- Closes the rear of a robot's shoulder motor; carries the rear bearing, brake and connectors.
- Datum: the housing's rear face, positive outward.
- Housing: anodised, with its rear face bare; 90 outside, 76 bore; four M3 on an 83 circle at 45°. The end turns, 50 inside, end at −6.
- Bearing 24 × 5, from −8 to −3, with a wave washer in a 1 mm gap behind.
- Brake: 56 across, 16 long, seats at +2; three M3 on a 48 circle. Torque 2.5 Nm.
- Two M12 sockets at +10, pointing out at 70° and 110°.
- Winding leads come through the shield and meet the power leads in a plug pair, 25 × 10 × 7.3, beside the brake at 187°.
- An earth lug needs an M4 screw and bare metal.
- A lid closes the rear with three M3.
- Make 360 a year.

Bearing and brake must share the motor's axis, and the leads need room beside the brake. Both ask for a bell. It is turned from 6061, with spigot and bearing seat in one chucking. The other side is then turned with the brake's pilot, 1.5 mm deep.

The bearing hub is 32 mm across and reaches 5 mm past the spigot into the end turns, which saves length. The bell is 90 mm outside and 74 mm inside, so its 8 mm wall takes the lid's M3 threads and leaves 7 mm of M12 thread behind each socket's flat.

The plug pair doesn't fit between brake and wall, so a milled niche, 12 by 38 mm, cuts into the wall there and leaves about 4 mm. Four scallops give the housing screws their seats. A 7 mm hole passes the winding leads. The part stays uncoated, so the earth screw and the housing joint make contact.

CAD program (FreeCAD, mm):

```python
"""End shield. The housing's rear face, the brief's datum, lies at z = 176 (SHIELD_Z); +z points outward."""

import math
import FreeCAD as App
import Part
from FreeCAD import Vector

EDGE = 0.5  # lead-in on bores and spigots, and the break on edges that a hand meets
PITCH = {3: 0.5, 4: 0.7, 5: 0.8, 6: 1.0, 8: 1.25, 10: 1.5, 12: 1.5}
CORE = {3: 2.5, 4: 3.3, 5: 4.2, 6: 5.0, 8: 6.8, 10: 8.5, 12: 10.5}
CLEAR = {3: 3.4, 4: 4.5, 5: 5.5, 6: 6.6, 8: 9.0, 10: 11.0, 12: 14.0}


def polar(r, angle):
    return (r * math.cos(math.radians(angle)), r * math.sin(math.radians(angle)))


def circle_of(count, across, first=0):
    return [polar(across / 2, first + 360 * k / count) for k in range(count)]


MOTOR_D = 90
STATOR_D = 76
STACK_Z = 134
STACK = 30
WINDING = 6
AIR = 3
MOTOR_BEARING = (15, 17.9, 24, 5)  # 6802-2RS: bore, inner ring, outside, width
LIP_D, WAVE_WASHER = 20, 1  # the washer takes up the tolerances behind the rear bearing
REAR_FACE_Z = STACK_Z + STACK + WINDING + AIR
REAR_BEARING_Z = REAR_FACE_Z - MOTOR_BEARING[3]
BEARING_HUB_D = 32
BRAKE_Z = 178
BRAKE_D = 56
BRAKE_SCREWS = circle_of(3, 48, 30)
PILOT_DEPTH = 1.5
SHIELD_Z, BELL_D, BELL_FLOOR_Z, BELL_Z = REAR_FACE_Z + 3, 74, BRAKE_Z + PILOT_DEPTH, 195  # the end shield is a bell round the brake
SHIELD_SCREWS = circle_of(4, 83, 45)
SHIELD_SEAT_Z = 182
SCALLOP = 6.35
CAP_SCREWS = circle_of(3, 82, 30)
CAP_THREAD = 8
SOCKET_Z = 186
SOCKET_SEAT = 44
SOCKET_SEAT_D = 19
SIGNAL_ANGLE = 70
POWER_ANGLE = 110
LEAD_R, LEAD_ANGLE, LEAD_HOLE_D, EARTH_ANGLE = 32.5, 290, 7, 15
LEAD_HOLE, MOTOR_EARTH = polar(LEAD_R, LEAD_ANGLE), polar(LEAD_R, EARTH_ANGLE)
NICHE_ANGLE, NICHE_X, NICHE_SIZE = 187, 37.5, (12, 38, 3.5)


def section(*points):
    """Half the section of a round piece, through (diameter, z); a third number chamfers that corner."""
    corners = [Vector(p[0] / 2, 0, p[1]) for p in points]
    outline = []
    for i, p in enumerate(points):
        corner = corners[i]
        if len(p) == 3:
            for neighbour in (corners[i - 1], corners[(i + 1) % len(corners)]):
                outline.append(corner + (neighbour - corner).normalize() * p[2])
        else:
            outline.append(corner)
    return Part.Face(Part.makePolygon(outline + [outline[0]]))


def turned(*points):
    """A body of revolution through (diameter, z)."""
    return section(*points).revolve(Vector(0, 0, 0), Vector(0, 0, 1), 360)


def bore(d, depth):
    """A flat-bottomed hole, down from the origin."""
    return Part.makeCylinder(d / 2, depth, Vector(0, 0, -depth))


def drilled(d, depth):
    """A blind hole that ends in the drill's point."""
    return turned((0, 0), (d, 0), (d, -depth), (0, -depth - d / 2 * math.tan(math.radians(20))))


def tapped(d, depth):
    """A blind thread, with its core hole two pitches deeper."""
    return bore(d, depth).fuse(drilled(CORE[d], depth + 2 * PITCH[d]))


def radial(angle, r, z):
    """A place on the side of a round piece, with z pointing out."""
    turn = App.Placement(Vector(0, 0, 0), App.Rotation(Vector(0, 0, 1), angle))
    return turn * App.Placement(Vector(r, 0, z), App.Rotation(Vector(0, 1, 0), 90))


def shield_blank():
    seat, spigot = REAR_FACE_Z + WAVE_WASHER, STATOR_D - 0.05
    return turned((MOTOR_BEARING[2], REAR_BEARING_Z, EDGE), (BEARING_HUB_D, REAR_BEARING_Z, EDGE), (BEARING_HUB_D, REAR_FACE_Z), (spigot, REAR_FACE_Z, 0.3), (spigot, SHIELD_Z),
                  (MOTOR_D, SHIELD_Z, EDGE), (MOTOR_D, BELL_Z, EDGE), (BELL_D, BELL_Z, EDGE), (BELL_D, BELL_FLOOR_Z), (BRAKE_D, BELL_FLOOR_Z, 0.3), (BRAKE_D, BRAKE_Z),
                  (LIP_D, BRAKE_Z), (LIP_D, seat), (MOTOR_BEARING[2], seat))


def niche():
    length, width, radius = NICHE_SIZE
    height = BELL_Z - BELL_FLOOR_Z
    block = Part.makeBox(length, width, height, Vector(NICHE_X - length, -width / 2, BELL_FLOOR_Z))
    block = block.makeFillet(radius, [e for e in block.Edges if e.BoundBox.ZLength > height / 2])
    return block.rotated(Vector(0, 0, 0), Vector(0, 0, 1), NICHE_ANGLE)


def scallop(x, y):
    """Room for a screw's head, open to the outside."""
    r = SCALLOP / 2
    a, b = Vector(0, r, 0), Vector(0, -r, 0)
    c, d = Vector(SCALLOP, -r, 0), Vector(SCALLOP, r, 0)
    outline = Part.Wire([
        Part.Arc(a, Vector(-r, 0, 0), b).toShape(),
        Part.LineSegment(b, c).toShape(),
        Part.LineSegment(c, d).toShape(),
        Part.LineSegment(d, a).toShape(),
    ])
    slot = Part.Face(outline).extrude(Vector(0, 0, BELL_Z - SHIELD_SEAT_Z))
    slot.rotate(Vector(0, 0, 0), Vector(0, 0, 1), math.degrees(math.atan2(y, x)))
    return slot.translated(Vector(x, y, SHIELD_SEAT_Z))


shield = shield_blank().cut(niche()).removeSplitter()
for x, y in SHIELD_SCREWS:
    shield = shield.cut(scallop(x, y))
    shield = shield.cut(bore(CLEAR[3], SHIELD_SEAT_Z - SHIELD_Z).translated(Vector(x, y, SHIELD_SEAT_Z)))
for d, places in ((3, BRAKE_SCREWS), (4, [MOTOR_EARTH]), (LEAD_HOLE_D, [LEAD_HOLE])):
    for x, y in places:
        shield = shield.cut(bore(d, BELL_FLOOR_Z - REAR_FACE_Z).translated(Vector(x, y, BELL_FLOOR_Z)))
for x, y in CAP_SCREWS:
    shield = shield.cut(tapped(3, CAP_THREAD).translated(Vector(x, y, BELL_Z)))
for angle in (SIGNAL_ANGLE, POWER_ANGLE):
    place = radial(angle, MOTOR_D / 2, SOCKET_Z).toMatrix()
    shield = shield.cut(bore(SOCKET_SEAT_D, MOTOR_D / 2 - SOCKET_SEAT).transformed(place))
    shield = shield.cut(bore(12, 9).transformed(place))  # M12 x 1.5

result = shield.removeSplitter()
Part.show(result)
```
